Two AAA cells lie side by side in a plastic bay, and this part takes the current, at most 70 mA, from one cell's end to a 0.8 mm lead. Two are fitted per remote, 400,000 a year: one touches a plus pole (at most 3.8 mm across, at least 0.8 mm proud), the other carries a soldered coil spring of 3.3 mm inside diameter. Heights count from the cell's axis, depth from the bay's end wall. The roof lies from +5.4 to +6.7 mm, with a slot of 3.1 x 0.4 mm against the wall; a circuit board follows at +9.0 mm and the door at -5.4 mm. At the plus pole, ribs 4.4 to 4.6 mm apart stand 1.2 mm deep, and a reversed cell's flat end resting on them must stay clear. The cell presses with up to 3.6 N.

One stamping can serve both ends if the same bump meets the plus pole and centres the spring. The bump is a pip, 0.5 mm high, 1.4 mm across its top and 2.4 mm at its foot. It enters the 3.3 mm spring. With the 0.3 mm strip it stands 0.8 mm off the wall, so a flat cell end on the 1.2 mm ribs stays 0.4 mm away.

I use nickel-plated brass: it forms the pip easily, solders well and conducts far more than 70 mA. It need not be springy, as the coil gives the force and presses the strip to the wall.

The plate is 4.2 mm wide to pass between the ribs and ends 0.3 mm above the door. At the roof it narrows to a 3 mm tab, so its shoulders set the height. Two barbs make the tab 3.4 mm wide and bite in the 3.1 mm slot. The tab's end comes out above the roof for the lead and stays 1.1 mm under the board.

The model, in build123d:

```python
"""End contact. Its back lies on x = 0, the bay's end wall, and the pip points to +x. z counts from the table on which the remote stands, so the cell's axis is at z = AAA_Z."""

from build123d import *

AAA_Z = 10.9
BAY_ROOF = 16.3
STRIP_T, CONTACT_W, CONTACT_FOOT, BRIDGE_H, TAB_W, TAB_TOP = 0.3, 4.2, 5.8, 1.8, 3, 18.8  # cell contacts
PIP_D, PIP_H, BARB, BARB_FOOT, BARB_L = 1.4, 0.5, 0.2, 16.8, 0.7  # a pip meets the cell's plus pole or centres a spring; barbs bite in the bay's roof


def contact_outline(pips):
    """The corners of a contact's blank, as (across, height): for each pip a leg that ends in a tab with two barbs. This contact has one pip, so one leg; BRIDGE_H, the height of a bar between two legs, does not shape it."""
    half, tab = CONTACT_W / 2, TAB_W / 2
    edge = [(half, BAY_ROOF), (tab, BAY_ROOF), (tab, BARB_FOOT), (tab + BARB, BARB_FOOT), (tab, BARB_FOOT + BARB_L), (tab, TAB_TOP - 0.5), (tab - 0.5, TAB_TOP)]
    leg = [(half, CONTACT_FOOT + BRIDGE_H), *edge, *[(-y, z) for y, z in edge[::-1]], (-half, CONTACT_FOOT + BRIDGE_H)]
    legs = [(pip + y, z) for pip in sorted(pips, reverse=True) for y, z in leg]
    return [(max(pips) + half, CONTACT_FOOT), *legs[1:-1], (min(pips) - half, CONTACT_FOOT)]


pips = (0,)

with BuildPart() as plate:
    with BuildSketch(Plane.YZ) as blank:
        Polygon(*contact_outline(pips), align=None)
        fillet([v for v in blank.vertices() if v.Y < AAA_Z], 0.5)
    extrude(amount=STRIP_T)
    for back, mode in ((STRIP_T, Mode.ADD), (0, Mode.SUBTRACT)):
        with Locations(*[Plane.YZ.offset(back).location * Pos(y, AAA_Z) for y in pips]):
            Cone(PIP_D / 2 + PIP_H, PIP_D / 2, PIP_H, align=(Align.CENTER, Align.CENTER, Align.MIN), mode=mode)

result = plate.part
```
